On the side of a robot's turning body, a cable duct has to be open while the harness is laid and closed against spatter afterwards. With x forward from the turning axis and z up from the robot's foot, the opening has its corners at (-62, 202), (14, 202), (30, 226), (52, 272), (46, 292), (26, 307), (-6, 300), (-50, 255) and (-62, 255). From it a slot 44 wide, open to the same side, runs out through the upper front edge at (43, 312), at 52 degrees above level; the harness leaves there in a round rubber bush of 44, whose middle lies 24 behind the face. The flat machined face round it belongs to two castings that meet at x -72, the rear one reaching back to x -92, and the joint between them should be covered too; there is metal for M5 threads at (8, 317), (63, 281), (31, 205), (-81, 197) and (-81, 240). Nothing presses on the cover but a chance knock; 120 a year.

Since the face is flat across both castings, a flat sheet will do. I cut it by laser from 2 mm DC01 and paint it; there are no folds and no tool to pay for.

The outline overlaps the opening by at least 9 mm, except at the harness's slot, where both run out to the casting's edge. There the flat sheet alone leaves a corner some 8 mm wide open on each side of the round bush, and between them a slit of up to 2 mm (24 less the bush's radius of 22) over the bush itself, and spatter can get in. So I have both corners and the slit filled with silicone sealant, of the neutral-curing kind that doesn't attack the metal. It is laid across the bush from one wall of the slot to the other, slightly proud of the face, just before the cover goes on, and the sheet presses it flat. To take the cover off again, the sealant is cut along the sheet with a thin blade, and afterwards laid afresh. At the rear the sheet runs on to x -90, so it hides the joint at -72 and ties in the second casting. The outer corners are rounded, as the harness and people's sleeves pass here.

Five M5 screws hold it, three in the front casting and two in the rear one, through 5.5 mm holes that allow for the scatter between the castings. The widest gap between neighbouring screws along the edge is under 120 mm. A further hole of 9 mm lies over the opening and is closed by a screw and nut.

The part in FreeCAD (millimetres):

```python
"""Duct cover. x runs forward from the turning axis and y up from the robot's foot; z = 0 lies on the castings' face, and z points outward."""

import math
import FreeCAD as App
import Part
from FreeCAD import Vector

CLEARANCE = {3: 3.4, 4: 4.5, 5: 5.5, 6: 6.6, 8: 9, 10: 11, 16: 18}


def outline(corners):
    """A face through corners (u, v) or (u, v, radius)."""
    ends = []
    for before, here, after in zip(corners[-1:] + corners[:-1], corners, corners[1:] + corners[:1]):
        p = Vector(here[0], here[1], 0)
        a = (Vector(before[0], before[1], 0) - p).normalize()
        b = (Vector(after[0], after[1], 0) - p).normalize()
        r, half = here[2] if len(here) > 2 else 0, a.getAngle(b) / 2
        if r:
            middle = (a + b).normalize()
            ends.append((p + a * (r / math.tan(half)), p + middle * (r / math.sin(half) - r), p + b * (r / math.tan(half))))
        else:
            ends.append((p,))
    edges = []
    for corner, following in zip(ends, ends[1:] + ends[:1]):
        if len(corner) == 3:
            edges.append(Part.Arc(*corner).toShape())
        edges.append(Part.LineSegment(corner[-1], following[0]).toShape())
    return Part.Face(Part.Wire(edges))


def pierced(face, thickness, *sets):
    """A flat sheet with holes: (diameter, points) for each set."""
    holes = [Part.makeCylinder(d / 2, thickness + 2, Vector(x, y, -1)) for d, points in sets for x, y in points]
    return face.extrude(Vector(0, 0, thickness)).cut(Part.makeCompound(holes))


HEAD_REAR = -72
DUCT = [(HEAD_REAR, 184, 4), (38, 184, 10), (76, 286, 16), (12, 337, 18), (-56, 265), (HEAD_REAR, 265, 4)]
DUCT_SCREWS, DUCT_PLUG_AT = [(8, 317), (63, 281), (31, 205)], (-15, 275)
TRAY_THREADS = [(-81, 197), (-81, 240)]
SHEET_T = 2

# Silicone sealant fills the harness's slot between the bush and this sheet; it is laid as the cover is fitted, and isn't drawn
blank = outline([(-90, 185, 3), *DUCT[1:4], (-56, 264), (-90, 264, 3)])

result = pierced(blank, SHEET_T, (5.5, DUCT_SCREWS + TRAY_THREADS), (CLEARANCE[8], [DUCT_PLUG_AT]))
Part.show(result)
```
